One part, two duties: it stops a returning slide and anchors the spring that returns it.

It sits in a 6 mm reamed hole in a steel flange 2.5 mm thick. On the inner side the slide's wall runs from 0.2 to 2.7 mm off the flange, and its front edge must halt 5 mm behind the hole's axis. On the outer side a tension spring of 0.7 mm wire hooks on. Its line lies 9 mm from the flange's outer face, clear of other pins there, and it pulls rearwards with 5 N at rest and 14 N at full travel.

The part must not work loose under the slide's knocks. Expect dry indoor air and no service. 1,500 a year.

Both duties lie on one axis, so one turned pin does them, from 11 mm free-cutting bar, zinc-plated.

Its head is 10 mm across, and that radius halts the slide 5 mm behind the axis. At 6 mm long, the head covers the whole thickness of the slide's wall.

Next comes a 6.04 mm seat, pressed into the flange up to the head. A clip in a 4 mm groove just outside the flange backs up the press fit against knocks.

The stem goes on at 5.8 mm and has a second groove, 1.5 mm wide and 4 mm across. Its middle is 9 mm from the flange, so the hook stays on the spring's line.

The clip groove is the weakest section: 14 N × 8.8 mm over 6.3 mm³ gives 20 MPa, so the grooves can share the same 4 mm.

The model, in FreeCAD:

```python
"""Stop stud, along z from the head's free end at z = 0; the flange lies from z = 6 (inner face) to z = 8.5 (outer face)."""

import FreeCAD as App
import Part
from FreeCAD import Vector

SHEET = 2.5
PLAY = 0.2
BREAK = 0.3
PIN = 5.8
PRESS = 6.04
CLIP = (4, 9, 0.7)  # DIN 6799 groove, outside, thickness
GROOVE = (CLIP[0], CLIP[2] + 0.05)
HOOK_SEAT = (4, 1.5)
STOP_STUD = [(10, 6), (PRESS, SHEET + PLAY), GROOVE, (PIN, 7.3), HOOK_SEAT, (PIN, 6.2)]


def reach(steps, count=None):
    """Length of the first steps of a turned piece."""
    return sum(length for _, length in steps[:count])


steps = STOP_STUD

cylinders = [
    Part.makeCylinder(d / 2, length, Vector(0, 0, reach(steps, i)))
    for i, (d, length) in enumerate(steps)
]
pin = cylinders[0].multiFuse(cylinders[1:])
end = [e for e in pin.Edges if e.CenterOfMass.z > reach(steps) - BREAK]
pin = pin.makeChamfer(BREAK, end)

result = pin
Part.show(result)
```
